Wires rise through a robot's hollow vertical axis, twisting as it turns. This part leads them on upward from the turning top, ties them and shares them out to conduits. Datum: the axis at the turret's top face, z up; mm.
- Seat: flat for x −42 to 38, y −76 to 58; M5 threads at (−19, −60), (3, −60), (±26, 46).
- Foam grommet in the turret's hole, z −17 to −7, bore 49, to be sealed against.
- A motor stands at x −43 and a wall at x 46, both taller than 150.
- Wires: 14 mm bundle, free to twist from z −177 upward, turning ±170°; at most 600° per metre.
- Outlet: M32 conduit fitting pointing down at (−8, −57), z 114.
- Lid: 68 × 126, underside at z 188, centre y −29, M4 screws at (±28, −86), (±28, 28).
- Light loads, dust and spatter. 100 a year.

A pipe, a box, a tie point and a foot in one piece would need several cores in a mould. At 100 a year I print it in PA12 powder and dye it black.

The twist sets the tie's height. At z 138 the free length is 177 + 138 = 315 mm, so 170° makes 540° per metre. A bridge in the box holds the tie there.

The pipe is 52 mm across with a 4 mm wall. It stretches the grommet's 49 mm bore and so seals without glue. The box above has 4 mm walls and a 5 mm floor, with a 32.4 mm hole for the outlet. A key passes through that hole to the two screws below it.

Nylon creeps under a tight screw. The 10 mm foot therefore has 8 mm holes for brass sleeves that take the preload, and the lid's screws go into inserts. Thin gussets join foot and pipe, and a 5 mm radius joins pipe and box.

The part in FreeCAD (millimetres):

```python
"""Cable tower. The harness twists freely up the pipe to a tie bridge, and leaves the box in conduits.

The turret's top face, the brief's z 0, lies at z 236 here."""

import math
import FreeCAD as App
import Part
from FreeCAD import Vector


class LIMITER:
    d, high = 8, 10


class GROMMET:
    z = 219


class TOWER:
    d, wall, foot, under, floor, top, tie = 52, 4, LIMITER.high, 350, 5, 424, 374


TRUNK = 14
TURRET_TOP = 236
SHELF_FRONT = -9
TOWER_FOOT, TOWER_BOX, TOWER_BOX_Y = (74, 126, 5, -1, -7), (68, 126), -29
BOX_CORNER = 6
TOWER_THREADS = [(-19, -60), (3, -60), (-26, 46), (26, 46)]  # the key reaches the first two through the box's outlet
GLAND = 32
GLAND_PLAY = 0.4
TOWER_OUTLET = (-8, -57)

XY = App.Rotation()
XZ = App.Rotation(Vector(1, 0, 0), 90)
YZ = App.Rotation(Vector(1, 1, 1), 120)


def corners(length, width, x=0, y=0):
    return [(x + i * length / 2, y + j * width / 2) for i, j in ((1, 1), (-1, 1), (-1, -1), (1, -1))]


def profile(outline, turn=XY, origin=Vector(0, 0, 0)):
    """A face through corners (u, v) or (u, v, radius)."""
    plane = App.Placement(origin, turn)
    points = [plane.multVec(Vector(corner[0], corner[1], 0)) for corner in outline]
    bends = []
    for before, point, after, corner in zip(points[-1:] + points[:-1], points, points[1:] + points[:1], outline):
        if len(corner) > 2:
            radius = corner[2]
            a, b = (before - point).normalize(), (after - point).normalize()
            half = a.getAngle(b) / 2
            reach = radius / math.tan(half)
            middle = point + (a + b).normalize() * (radius / math.sin(half) - radius)
            bends.append((point + a * reach, middle, point + b * reach))
        else:
            bends.append((point, None, point))
    edges = []
    for (start, middle, end), following in zip(bends, bends[1:] + bends[:1]):
        if middle is not None:
            edges.append(Part.Arc(start, middle, end).toShape())
        edges.append(Part.LineSegment(end, following[0]).toShape())
    return Part.Face(Part.Wire(edges))


def spin(outline):
    """Revolves a half section (r, z) about Z."""
    return profile(outline, XZ).revolve(Vector(0, 0, 0), Vector(0, 0, 1), 360)


def panel(origin, length, width, radius, x=0, y=0, turn=XY):
    return profile([(u, v, radius) for u, v in corners(length, width, x, y)], turn, origin)


def drill(spots, d, z, depth):
    """Cylinders that rise from z."""
    return [Part.makeCylinder(d / 2, depth, Vector(x, y, z)) for x, y in spots]


r, inside, floor, foot = TOWER.d / 2, TOWER.d / 2 - TOWER.wall, TOWER.under + TOWER.floor, TURRET_TOP + TOWER.foot
wall = TOWER_BOX_Y + TOWER_BOX[1] / 2 - TOWER.wall

box = panel(Vector(0, TOWER_BOX_Y, TOWER.under), *TOWER_BOX, BOX_CORNER).extrude(Vector(0, 0, TOWER.top - TOWER.under))
pipe = spin([(0, GROMMET.z + 1), (r - 1, GROMMET.z + 1), (r, GROMMET.z + 2), (r, floor), (0, floor)])
tower = box.fuse(pipe).removeSplitter()

# the seam between pipe and box
seam = [
    e for e in tower.Edges
    if isinstance(e.Curve, Part.Circle)
    and abs(e.Curve.Radius - r) < 1e-4
    and abs(e.Curve.Center.z - TOWER.under) < 1e-4
]
tower = tower.makeFillet(5, seam)

plate = panel(Vector(0, 0, TURRET_TOP), *TOWER_FOOT).extrude(Vector(0, 0, TOWER.foot))

# gussets
gusset = profile([(-54, foot), (50, foot), (0, TOWER.under)], YZ, Vector(SHELF_FRONT - TOWER.wall, 0, 0))
gusset = gusset.extrude(Vector(TOWER.wall, 0, 0))
cross = profile(
    [(-r - 9, foot), (r + 9, foot), (r - 2, TOWER.under - 10), (2 - r, TOWER.under - 10)],
    XZ,
    Vector(0, -TOWER.wall / 2, 0),
).extrude(Vector(0, TOWER.wall, 0))
tower = tower.fuse([plate, gusset, cross]).removeSplitter()

cavity = panel(Vector(0, TOWER_BOX_Y, floor), *(side - 2 * TOWER.wall for side in TOWER_BOX), 20)
tower = tower.cut(cavity.extrude(Vector(0, 0, TOWER.top - floor)))
tower = tower.cut(spin([
    (0, GROMMET.z), (inside + 2, GROMMET.z), (inside, GROMMET.z + 4, 5),
    (inside, floor - 3, 3), (inside + 3, floor), (0, floor),
]))

bridge = Vector(-4, (TRUNK / 2 + wall) / 2 + 1, TOWER.tie)
tower = tower.fuse(panel(bridge, wall - TRUNK / 2, 24, 2, turn=YZ).extrude(Vector(8, 0, 0))).removeSplitter()
tower = tower.cut(panel(bridge, 12, 10, 2, turn=YZ).extrude(Vector(8, 0, 0)))

inserts = corners(*(side - 2 * BOX_CORNER for side in TOWER_BOX), 0, TOWER_BOX_Y)
tower = tower.cut(
    drill(TOWER_THREADS, LIMITER.d, TURRET_TOP, TOWER.foot)
    + drill(inserts, 5, TOWER.top - 10, 10)
    + drill([TOWER_OUTLET], GLAND + GLAND_PLAY, TOWER.under, TOWER.floor)
)

result = tower.removeSplitter()
Part.show(result)
```
